We need the housing of a small CNC rotary axis, 500 a year. Its axis lies 65 mm above the table; distances below run back from its front face.

- Front cap: 64 mm flange, 5.6 thick, flush in front, four M3 on a 55 mm circle.
- Two bearing outer rings, 47 mm, with a spacer between: 13.5 to 50.5. They are pushed in from the front and clamped by the cap. The rear bearing's inner ring and cage, under 44 across, reach 54.
- A 36 mm nut and a gear cup turn between 54 and 80.
- Ring gear: 50 mm, seated at 80 from behind, six M3 on 44.
- Seal ring: 56 x 5.5, in front of the motor.
- Motor: face at 95, flange 57 square and 5 thick, four M5 on a 47.14 square, 38.1 pilot.

The table has two M8 T-slots 90 mm apart, parallel to the axis; bolt heads are 13 mm. Cuts reach 460 N, 99 mm ahead of the front. Dust and chips are normal; keep it light to carry.

The section is the same along the whole length, so I extrude it in 6061-T6, saw it to 100 mm, machine and anodise it. Iron would weigh 2.7 times as much.

Bolt heads at 45 mm from the axis begin at 38.5, so the upright part can't pass 77 mm in width. I take 70, which leaves 6 mm beside the motor's 58 mm pocket and 2.9 mm beside the cap's recess, the thinnest outer wall. The feet are 106 wide and 18 thick, with three open 9 mm slots a side, so the bolts drop in from the edge.

The 47 mm bore runs from the front to a shoulder at 50.5, where the bore narrows to 44; the cap clamps the rings against it. Behind that, 38 mm clears the nut by 1 mm all round. The 50 mm gear seat and the 56 mm recess open from the rear, so the gear goes in without disturbing the spindle.

CAD program (build123d, mm):

```python
"""Block."""

from math import cos, hypot, radians, sin, tan
from build123d import *

CENTRE = 65  # height of the axis over the table
EDGE = 0.5  # broken edges and lead-ins
PROFILE_R = 0.8  # corners of the aluminium profile
PITCH = {3: 0.5, 4: 0.7, 5: 0.8, 6: 1, 8: 1.25, 12: 1.75}
CLEAR = {3: 3.4, 4: 4.5, 5: 5.5, 6: 6.6, 8: 9}
TABLE_SLOT_W = CLEAR[8]  # for M8 table bolts, ISO 273 medium
DRILL_POINT = tan(radians(20))  # height of a 140 degree point for each mm of radius
BLOCK_L, BLOCK_W, BLOCK_H = 100, 70, 100
BLOCK_FOOT_W, BLOCK_FOOT_T = 106, 18
BLOCK_SLOT_PITCH, BLOCK_SLOT_Y, BLOCK_SLOT_CHAMFER = 30, 42, 0.8
CAP_D = 64
CAP_T = 6
CAP_SCREW_R = 27.5
BEARING_D = 47
BEARING_W = 15
BEARING_RACE_W = 11.5
CAGE_ROOM_D, FRONT_BEARING_Z = 44, -10
SPACER_L = 14
SPINDLE_TAIL_Z = -62.5
RING_GEAR_D = 50
RING_GEAR_SCREW_R = 22
RING_GEAR_Z = SPINDLE_TAIL_Z - 17.5
CUP_ROOM_D = 38
MOTOR_W = 57
MOTOR_FLANGE_T = 5
MOTOR_HOLES = 47.14
MOTOR_CORNER_R = 5.5
MOTOR_Z = MOTOR_FLANGE_T - BLOCK_L  # the motor's flange lies in a pocket
MOTOR_POCKET_W = MOTOR_W + 1
MOTOR_RING_D = 56
MOTOR_RING_T = 5.5
SPACER_Z = FRONT_BEARING_Z - BEARING_W - SPACER_L
REAR_BEARING_Z = SPACER_Z - BEARING_W
REAR_RACE_Z = SPACER_Z - BEARING_RACE_W
CAGE_ROOM_Z = SPINDLE_THREAD_Z = REAR_BEARING_Z - 1
BLOCK_SLOTS = [-BLOCK_L / 2 + k * BLOCK_SLOT_PITCH for k in (-1, 0, 1)]


def polar(r, angle):
    return r * cos(radians(angle)), r * sin(radians(angle))


def circle_of(r, count, start=0):
    return [polar(r, start + k * 360 / count) for k in range(count)]


def square_of(side):
    return [(a * side / 2, b * side / 2) for a, b in ((1, 1), (-1, 1), (-1, -1), (1, -1))]


CAP_SCREWS = circle_of(CAP_SCREW_R, 4)
RING_GEAR_SCREWS = circle_of(RING_GEAR_SCREW_R, 6)
MOTOR_SCREWS = square_of(MOTOR_HOLES)
TAPPED = {"cap": 9, "ring gear": 7.5, "motor": 11, "cup": 9.5, "nose": 13, "cover": 9, "pin": 8, "rear cap": 12}  # depths of thread


def chamfered(*corners):
    """A half section from corners (r, z) or (r, z, chamfer)."""
    points = []
    for k, corner in enumerate(corners):
        if len(corner) == 2:
            points.append(corner)
            continue
        r, z, size = corner
        for other in (corners[k - 1], corners[(k + 1) % len(corners)]):
            share = size / hypot(other[0] - r, other[1] - z)
            points.append((r + (other[0] - r) * share, z + (other[1] - z) * share))
    return points


BLOCK_BORE = chamfered(
    (0, 0), (CAP_D / 2 + 0.1, 0), (CAP_D / 2 + 0.1, -CAP_T), (BEARING_D / 2 + EDGE, -CAP_T), (BEARING_D / 2, -CAP_T - EDGE),
    (BEARING_D / 2, REAR_RACE_Z), (CAGE_ROOM_D / 2, REAR_RACE_Z), (CAGE_ROOM_D / 2, CAGE_ROOM_Z), (CUP_ROOM_D / 2, CAGE_ROOM_Z), (CUP_ROOM_D / 2, RING_GEAR_Z), (RING_GEAR_D / 2, RING_GEAR_Z),
    (RING_GEAR_D / 2, MOTOR_Z + MOTOR_RING_T + EDGE), (RING_GEAR_D / 2 + EDGE, MOTOR_Z + MOTOR_RING_T), (MOTOR_RING_D / 2, MOTOR_Z + MOTOR_RING_T),
    (MOTOR_RING_D / 2, MOTOR_Z + EDGE), (MOTOR_RING_D / 2 + EDGE, MOTOR_Z), (0, MOTOR_Z))
BLOCK_PROFILE = [(BLOCK_FOOT_W / 2, 0), (BLOCK_FOOT_W / 2, BLOCK_FOOT_T), (BLOCK_W / 2, BLOCK_FOOT_T), (BLOCK_W / 2, BLOCK_H)]


def half_section(points, plane=Plane.XZ):
    with BuildSketch(plane) as section:
        Polygon(*points, align=None)
    return section.sketch


def profile_section(half, base=0):
    """A whole aluminium profile from its half, with rounded corners; base is the height of its underside."""
    half = [(half[0][0], base), *half[1:]]
    with BuildSketch(Plane.YZ) as section:
        Polygon(*half, *[(-y, z) for y, z in reversed(half)], align=None)
        fillet(section.vertices().filter_by(lambda v: v.Y > 1), PROFILE_R)
    return section.sketch


def foot_slots(places, y, width=TABLE_SLOT_W, z=0):
    with BuildSketch(Plane.XY.offset(z)) as slots:
        with Locations(*[(x, side * (y + 20)) for x in places for side in (-1, 1)]):
            SlotCenterToCenter(40, width, rotation=90)
    return slots.sketch


def tapped(d, depth):
    """A blind thread down from the origin, drilled three pitches deeper."""
    core, floor = (d - PITCH[d]) / 2, depth + 3 * PITCH[d]
    with BuildPart() as hole:
        revolve(half_section([(0, 0), (d / 2, 0), (d / 2, -depth), (core, -depth), (core, -floor), (0, -floor - core * DRILL_POINT)]), Axis.Z)
    return hole.part


def at(points, z, flipped=False):
    """Places on the level z; flipped ones look toward -z."""
    return [Location((x, y, z), (180 * flipped, 0, 0)) for x, y in points]


ALONG_X = Location(Plane((0, 0, CENTRE), x_dir=(0, 0, 1), z_dir=(1, 0, 0)))  # from a round piece's frame to its housing's


def turned(section):
    with BuildPart() as piece:
        revolve(half_section(section), Axis.Z)
    return piece.part


with BuildPart() as block:
    extrude(profile_section(BLOCK_PROFILE), amount=BLOCK_L, dir=(-1, 0, 0))
    extrude(foot_slots(BLOCK_SLOTS, BLOCK_SLOT_Y), amount=BLOCK_FOOT_T + 1, mode=Mode.SUBTRACT)
    # Chamfers round the slots' tops and at their mouths
    mouth = TABLE_SLOT_W + 2 * BLOCK_SLOT_CHAMFER
    extrude(foot_slots(BLOCK_SLOTS, BLOCK_SLOT_Y, z=BLOCK_FOOT_T - BLOCK_SLOT_CHAMFER), amount=BLOCK_SLOT_CHAMFER, taper=-45, mode=Mode.SUBTRACT)
    with BuildSketch():
        with Locations(*[(x, side * BLOCK_FOOT_W / 2) for x in BLOCK_SLOTS for side in (-1, 1)]):
            RegularPolygon(mouth / 2, 4)
    extrude(amount=BLOCK_FOOT_T, mode=Mode.SUBTRACT)
    with BuildSketch(Plane(ALONG_X).offset(-BLOCK_L)):
        RectangleRounded(MOTOR_POCKET_W, MOTOR_POCKET_W, MOTOR_CORNER_R)
    extrude(amount=MOTOR_FLANGE_T, mode=Mode.SUBTRACT)
    with Locations(ALONG_X):
        add(turned(BLOCK_BORE), mode=Mode.SUBTRACT)
        with Locations(*at(CAP_SCREWS, -CAP_T)):
            add(tapped(3, TAPPED["cap"]), mode=Mode.SUBTRACT)
        with Locations(*at(RING_GEAR_SCREWS, RING_GEAR_Z, True)):
            add(tapped(3, TAPPED["ring gear"]), mode=Mode.SUBTRACT)
        with Locations(*at(MOTOR_SCREWS, MOTOR_Z, True)):
            add(tapped(5, TAPPED["motor"]), mode=Mode.SUBTRACT)

result = block.part
```
